One plate lines up the rollers, cutter and guide tube of an indoor bench wire stripper, 400 a year. With x/z in mm from middle and wire, depths from the front, it closes a 376×168 case window on M5 threads at (0, ±164)/(−62.5, 122.5); each side carries bearings 24×6 at ±81/−18.4 and 22×6 at ±49/17.4, a 12 mm shaft swinging −1.4 to 12.1° round the latter at radius 32, 10 mm posts at ±78.5/58 and ±176/(60, −28), bushes of 12 at ±102.5/95 and 15 at ±168.5/89, a 50×7 thumbwheel at ±130.5/67.5, 19 deep, and guard screws M4 at ±106/(−59, 21). The cutter head has dowels 5×8 at 12/68 and 40/68, its rear drive at 3/42 and 3/77, with a 15×68 gear at −14/68, 28 deep, pushing the head vertically with 2×4,050×7.5/25 = 2,430 N; the tube's 12 mm bush is at −62/−6.5, the straightener's M5 screws at (−186, −170)/−8.5.

Shafts, cutter and guide tube must agree with each other, so all their seats are cut in one piece. It is milled from 6061-T6 and anodised. The shafts' seats and the dowel holes are bored from the back in one set-up, which keeps their spacing free of clamping errors.

The plate measures 400 × 200 mm and overlaps the window by 12 mm at the sides. Its 10 mm thickness holds a 6 mm bearing and leaves a 4 mm shoulder in front. The swinging shafts pass through curved slots 14 mm wide, with 1 mm clear all round.

Each thumbwheel sits in a stepped slot, 50 mm long behind and 38 mm in front, and stands 25 − 19 = 6 mm proud for the finger. A 17 × 60 mm window lets the gear through.

The gear pushes beside the head's dowels. Without help from the screws, the nearer dowel takes 2,430 × 54 / 28 = 4,690 N, or 4,690 / (5 × 8) = 117 MPa on the aluminium, well below its yield.

The part in CadQuery (millimetres):

```python
"""Mechanism plate."""

import math
import cadquery as cq


def polar(radius, angle, centre=(0, 0)):
    return centre[0] + radius * math.cos(math.radians(angle)), centre[1] + radius * math.sin(math.radians(angle))


SIDES = (-1, 1)  # inlet, outlet
RUN = 0.05  # play on each side of the cam's stop pin in its groove
SLIP = 0.02  # added to a hole that a dowel slips into
PRESS, BEARING_FIT = 0.02, 0.01  # off the seat of a bush or dowel, and of a ball bearing (M7)
EDGE = 0.5  # chamfer at the mouth of a bearing's seat
POCKET_R = 2
PITCH = {3: 0.5, 4: 0.7, 5: 0.8, 6: 1, 8: 1.25}  # ISO 261 coarse
CLEAR = {3: 3.4, 4: 4.5, 5: 5.5, 6: 6.6}  # ISO 273
COUNTERBORE = {3: (6, 3.5), 4: (8, 4.5), 5: (10, 5)}  # diameter, depth
BEARING = {608: (8, 22, 7, 12.5), 624: (4, 13, 5, 6.9), 6001: (12, 28, 8, 17.1), 6002: (15, 32, 9, 20.4),  # ISO 15: bore, outside, width, inner ring
           6301: (12, 37, 12, 20), 6900: (10, 22, 6, 13.8), 6901: (12, 24, 6, 15.8)}
BEARING_SHOULDER = 2
BUSH_D = 12
MODULE = 1
PLATE_W, PLATE_T, PLATE_Z = 400, 10, (-70, 130)
EARTH_PLATE_AT = (106, -40)  # M4 right through; its spot on the back is masked from anodising
PLATE_BLIND = 7  # depth of the pin and the threads in its back
PLATE_SCREW_AT = [(x, z) for z in (-62.5, 122.5) for x in (-164, 0, 164)]
SPARE_AT = [(side * x, 126) for side in SIDES for x in (134, 146)] + [(176, 11.5)]  # M4, for attachments
NIP_X, NIP_Z, NIP_GAP = 81, -0.5, 0.8
ROLLER_D = 35
SHAFT_WAY = 14
FEED_TEETH = 32
LOWER_AT, UPPER_AT = ((0, NIP_Z + side * (ROLLER_D + NIP_GAP) / 2) for side in SIDES)
LEVER_L = FEED_TEETH * MODULE
PIVOT_AT = (-LEVER_L, UPPER_AT[1])
LEVER_SWING = (-1.4, 12.1)
POST_AT = [(-2.5, 58), (95, 60), (95, -28)]
POST_D = 10
POST_SEAT = 2
WHEEL_AT = (49.5, 67.5)
WHEEL_D = 50
WHEEL_ROOM = 8
WHEEL_SLOT, WHEEL_SLOT_R, WHEEL_POCKET = (10, 38), 1.5, 8
GAP_BLOCK = (10, 17, 24)
GAP_SCREW_PITCH = 16
GAP_BLOCK_X = [WHEEL_AT[0] + side * (WHEEL_ROOM + GAP_BLOCK[0]) / 2 for side in SIDES]
LIFT_AT = (21.5, 95)
CAM_TURN = 200
CAM_PIN_R = 12
CAM_GROOVE = 3.5
PRESSURE_AT = (87.5, 89)
INDEX_R = 10.5
INDEX_ANGLES = range(0, 181, 30)
PIN_D = 3
INDEX_HOLE = PIN_D + 0.2
INDEX_HOLE_DEEP = 4
BALL_BUSH = (8, 15, 24)
SHEAR_X = 52
PINION_Z = 68
BLOCK_SCREW_AT, BLOCK_PIN_AT = [(x, z) for x in (-40, -19.5) for z in (43, 90)], [(-40, PINION_Z), (-12, PINION_Z)]
DOWEL_D = 5
TRAIN_X = (-21.5, -6.5)
IDLER_WINDOW = (17, 60)
GEAR_CASE_SCREW_AT, GEAR_LID_SCREW_AT = ([(x, side * 18) for side in SIDES] for x in (0, -30.5))
TOP_SCREW_AT, DRIVE_PIN_AT = (0, 31), [(3, -26), (3, 9)]
TUBE_PIVOT_AT = (-62, -6.5)
TUBE_SWING = 8
FORK_L = 32
SOLENOID_AXIS = 15.5
SOLENOID_EYE = 43
SOLENOID_HOLES = 20
PLUNGER_X = (-10, 47.5)
SOLENOID_STROKE = 2 * FORK_L * math.tan(math.radians(TUBE_SWING / 2))
SOLENOID_AT = (SOLENOID_STROKE / 2 + SOLENOID_EYE, SOLENOID_AXIS - FORK_L)
BUFFER_D = 14
BUFFER_PIN = (6, 30)
BUFFER_X = SOLENOID_AT[0] - SOLENOID_STROKE - PLUNGER_X[1] - BUFFER_D / 2
BRACKET_SCREW_Z = 14
ARM_AT = (-178, -8.5)
ARM_SCREW_PITCH = 16
CHEEK_X = 106
CHEEK_SCREW_Z = (-59, 21)
REED_X = -90
REED_Z = (45, -62)
REED_D = 6

# both look at the plate from outside with z up, so x runs the other way on the back
FRONT = cq.Workplane("XZ")
BACK = cq.Workplane(cq.Plane(origin=(0, PLATE_T, 0), xDir=(-1, 0, 0), normal=(0, 1, 0)))


def feed(side, places):
    """Places on the plate in a feed unit, their x outward."""
    return [(side * (NIP_X + x), z) for x, z in places]


def tube_back(x, z):
    """A place on the back, from the guide tube's pivot."""
    return -(TUBE_PIVOT_AT[0] + x), TUBE_PIVOT_AT[1] + z


def span(size, middle=0):
    return middle - size / 2, middle + size / 2


def mid(ends):
    return (ends[0] + ends[1]) / 2


def drill(body, face, places, diameter, depth=None):
    return body.copyWorkplane(face).pushPoints(places).hole(diameter, depth)


def tap(body, face, places, thread, depth):
    """Blind threads, the core hole three pitches deeper."""
    body = drill(body, face, places, thread, depth)
    return drill(body, face, places, thread - PITCH[thread], depth + 3 * PITCH[thread])


def counterbore(body, face, places, thread):
    return body.copyWorkplane(face).pushPoints(places).cboreHole(CLEAR[thread], *COUNTERBORE[thread])


def bearing_seat(body, face, places, number, depth):
    """A bore with a lead-in and a shoulder for the outer ring, and a narrower hole behind it, to that depth from the face."""
    _, outside, width, _ = BEARING[number]
    radius = (outside - BEARING_FIT) / 2
    lead_in = cq.Solid.makeCone(radius + EDGE, radius, EDGE, cq.Vector(0, 0, 0), cq.Vector(0, 0, -1))
    return (
        body.copyWorkplane(face).pushPoints(places)
        .cboreHole(outside - 2 * BEARING_SHOULDER, 2 * radius, width, depth)
        .copyWorkplane(face).pushPoints(places)
        .cutEach(lambda loc: lead_in.moved(loc), True)
    )


def pocket(body, face, places, width, height, radius, depth):
    outline = cq.Sketch().rect(width, height).vertices().fillet(radius)
    return body.copyWorkplane(face).pushPoints(places).placeSketch(outline).cutBlind(-depth)


def arc_slot(radius, angles, width, centre):
    """Points along the outline of a round-ended slot: an end and a middle of each of its four arcs."""
    start, end = angles
    inner, outer = span(width, radius)
    return [
        polar(outer, start, centre), polar(outer, mid(angles), centre),
        polar(outer, end, centre), polar(width / 2, end + 90, polar(radius, end, centre)),
        polar(inner, end, centre), polar(inner, mid(angles), centre),
        polar(inner, start, centre), polar(width / 2, start - 90, polar(radius, start, centre)),
    ]


plate = cq.Workplane(origin=(0, 0, PLATE_Z[0])).box(PLATE_W, PLATE_T, PLATE_Z[1] - PLATE_Z[0], centered=(True, False, False))
plate = counterbore(plate, FRONT, PLATE_SCREW_AT, 5)
plate = drill(plate, FRONT, SPARE_AT + [EARTH_PLATE_AT] + [(side * CHEEK_X, z) for side in SIDES for z in CHEEK_SCREW_Z], 4)
plate = drill(plate, FRONT, [(x, ARM_AT[1]) for x in span(ARM_SCREW_PITCH, ARM_AT[0])], 5)
plate = drill(plate, FRONT, [(REED_X, z) for z in REED_Z], REED_D)

for side in SIDES:  # feed units
    plate = counterbore(plate, FRONT, feed(side, POST_AT), 5)
    plate = drill(plate, BACK, feed(side, POST_AT), POST_D, POST_SEAT)
    plate = bearing_seat(plate, BACK, feed(side, [LOWER_AT]), 6901, PLATE_T)
    plate = bearing_seat(plate, BACK, feed(side, [PIVOT_AT]), 6900, BEARING[6900][2] + 1)
    for at, diameter in ((LIFT_AT, BUSH_D - PRESS), (PRESSURE_AT, BALL_BUSH[1] - BEARING_FIT)):
        plate = drill(plate, FRONT, feed(side, [at]), diameter)
    plate = drill(plate, FRONT, feed(side, [polar(INDEX_R, angle, PRESSURE_AT) for angle in INDEX_ANGLES]), INDEX_HOLE, INDEX_HOLE_DEEP)
    plate = pocket(plate, FRONT, feed(side, [WHEEL_AT]), *WHEEL_SLOT, WHEEL_SLOT_R, PLATE_T)
    plate = pocket(plate, BACK, feed(side, [WHEEL_AT]), WHEEL_SLOT[0], WHEEL_D, POCKET_R, WHEEL_POCKET)
    plate = drill(plate, FRONT, feed(side, [(x, z) for x in GAP_BLOCK_X for z in span(GAP_SCREW_PITCH, WHEEL_AT[1])]), 3)
    # the upper shaft's way, and the groove for the cam's stop pin
    for at, radius, angles, width, depth in ((PIVOT_AT, LEVER_L, LEVER_SWING, SHAFT_WAY, PLATE_T), (LIFT_AT, CAM_PIN_R, (0, CAM_TURN), PIN_D + 2 * RUN, CAM_GROOVE)):
        p = feed(side, arc_slot(radius, angles, width, at))
        plate = (
            plate.copyWorkplane(BACK)
            .moveTo(*p[0])
            .threePointArc(p[1], p[2])
            .threePointArc(p[3], p[4])
            .threePointArc(p[5], p[6])
            .threePointArc(p[7], p[0])
            .close()
            .cutBlind(-depth)
        )

# cutter head and drive
plate = drill(plate, FRONT, [(SHEAR_X + x, z) for x, z in BLOCK_SCREW_AT], 5)
dowels = [(SHEAR_X + x, z) for x, z in BLOCK_PIN_AT] + [(x, PINION_Z + z) for x, z in DRIVE_PIN_AT]
plate = drill(plate, FRONT, dowels, DOWEL_D + SLIP)
plate = pocket(plate, FRONT, [(mid(TRAIN_X), PINION_Z)], *IDLER_WINDOW, POCKET_R, PLATE_T)
plate = counterbore(plate, FRONT, [(TOP_SCREW_AT[0], PINION_Z + TOP_SCREW_AT[1])], 5)
plate = drill(plate, FRONT, [(x, PINION_Z + z) for x, z in GEAR_CASE_SCREW_AT + GEAR_LID_SCREW_AT], CLEAR[5])

# guide tube
plate = drill(plate, FRONT, [TUBE_PIVOT_AT], BUSH_D - PRESS)
plate = drill(plate, BACK, [tube_back(BUFFER_X, -FORK_L)], BUFFER_PIN[0] - PRESS, PLATE_BLIND)
plate = tap(plate, BACK, [tube_back(x, SOLENOID_AT[1] + BRACKET_SCREW_Z) for x in span(SOLENOID_HOLES, SOLENOID_AT[0])], 3, PLATE_BLIND)

result = plate
```
